1800 a year, six to a machine: brackets that hold a flail mower's skids to the side plates of its head, three on each skid.

- The skid is a steel strip, 80 mm wide and 5 mm thick, bent to a runner. The bracket stands square on its inner face and stays on it for good.
- The side plate's outer face stands 3 mm outboard of the strip's middle line. The bracket lies flat against that face.
- One M10 screw per bracket comes through the plate from inside, with a 22.4 mm countersunk head. It ends 30 mm from the plate's inner face; the plate is 8 mm thick, and a lock nut 11.4 mm high goes on outside.
- The plate's lower edge is up to 27 mm above the strip.
- Worst case: half the machine's weight, 1.84 kN, on one bracket, in line with it or along the skid.
- Worn skids are exchanged in a yard.

One flat shape can serve all three places, since each bracket simply stands square on the strip. I laser-cut it from 6 mm S235 and weld its straight 36 mm foot to the skid.

The hole is 45 mm above the foot. The plate's edge can be 27 mm up, so the screw sits 18 mm inside it and the 22.4 mm countersink keeps about 7 mm of metal below.

The top is a half circle of 18 mm radius round an 11 mm hole. The clearance lets three separately welded brackets find their screws.

A snag along the skid is the hard case: 1.84 kN x 45 mm / 1296 mm³ = 64 MPa at the foot, well under the 235 MPa yield. Plate, bracket and nut add up to 25.4 mm, so the 30 mm screw passes right through the nut.

CAD program (OpenSCAD, mm):

```openscad
// Skid tab.

$fn = 96;

CLEAR_10 = 11; // M10 clearance hole
TAB_W = 36;
TAB_H = 45;
TAB_T = 6;
eps = 0.01;

// Holes through the tab's profile.
module holes(places, d) {
    for (p = places)
        translate(p) circle(d = d);
}

module profile() {
    difference() {
        union() {
            translate([-TAB_W / 2, 0]) square([TAB_W, TAB_H]);
            translate([0, TAB_H]) circle(d = TAB_W);
        }
        holes([[0, TAB_H]], CLEAR_10);
    }
}

rotate([90, 0, 90])
    linear_extrude(height = TAB_T, center = true)
        profile();
```
